Under a robot's tool hangs a small gripper that picks litter up to 0.5 kg, and this part holds its pieces together. From the servo's centre: the servo, 46 x 20 mm, has M3 threads at x ±12; distance sensors, 20 x 24 mm, sit at x ±52 with M3 threads at y ±6; the fixed finger's foot covers x -1.5 to 24, y 13 to 33, with M3 threads at 16, 19 and 16, 27. All of these hang below. Above are four M4 pillars at x ±70, y ±20. The grip pushes the finger with 13 N along y, 100 mm further down. The pillars are 45 mm long and hang from a tray, 226 x 130 mm, whose rim comes down to 13 mm above this part on three sides. It gets wet and knocked about, and every gram counts against the arm's payload. Thirty a year.

Everything bolts to one level, so a flat plate is enough: 3 mm 5052 aluminium, laser cut, with no folds. It resists the wet without a coating and keeps the weight at the arm's end low.

The outline just covers what hangs from it. It is 156 mm long, 8 mm past the pillars at each end. Across, it runs from y -28 to 34, because the finger's foot reaches 33 on one side only. The 4 mm corner radii keep it from catching on twigs.

The grip's lever is the load to check: 13 N at 100 mm is 1.3 N m. The finger's foot tips on its edge and pulls its far screw with about 80 N, little for an M3.

All twelve holes are plain clearance, 3.4 and 4.5 mm, since the threads are in the neighbours. The screws of finger and sensors have their heads on top, where the tray leaves no room to work. For a bent finger or a dead sensor the plate first comes down, by its four M4 screws from below. That takes two keys, 2.5 mm for the M4 and 2 mm for the M3.

The part in FreeCAD (millimetres):

```python
"""Gripper plate."""

import FreeCAD as App
import Part
from FreeCAD import Vector

CLEAR = {2: 2.4, 2.5: 2.9, 3: 3.4, 4: 4.5, 5: 5.5, 6: 6.6, 8: 9, 10: 11, 12: 13}
GUSSET_T = 3
PILLAR_HOLES = (110, 40)
EYE_X = 52


def holes(places, d, depth):
    """Holes into the faces that the places stand on."""
    return [Part.makeCylinder(d / 2, depth, p) for p in places]


def grid(size, z=0, at=(0, 0)):
    return [Vector(at[0] + i * size[0] / 2, at[1] + j * size[1] / 2, z) for i in (-1, 1) for j in (-1, 1)]


def pillar_points(z):
    return grid((PILLAR_HOLES[0] + 30, PILLAR_HOLES[1]), z)


def carrier_screws(z):
    """Into the servo, into the two sensors, and into the fixed finger."""
    return [
        [Vector(x, 0, z) for x in (-12, 12)],
        [Vector(s * EYE_X, y, z) for s in (-1, 1) for y in (-6, 6)],
        [Vector(16, y, z) for y in (19, 27)],
    ]


width = PILLAR_HOLES[0] + 46
plate = Part.makeBox(width, 34 + 28, GUSSET_T, Vector(-width / 2, -28, 0))
plate = plate.makeFillet(4, [e for e in plate.Edges if e.BoundBox.ZLength > GUSSET_T / 2])
plate = plate.cut(holes(pillar_points(0), CLEAR[4], GUSSET_T))
plate = plate.cut(holes(sum(carrier_screws(0), []), CLEAR[3], GUSSET_T))

result = plate
Part.show(result)
```
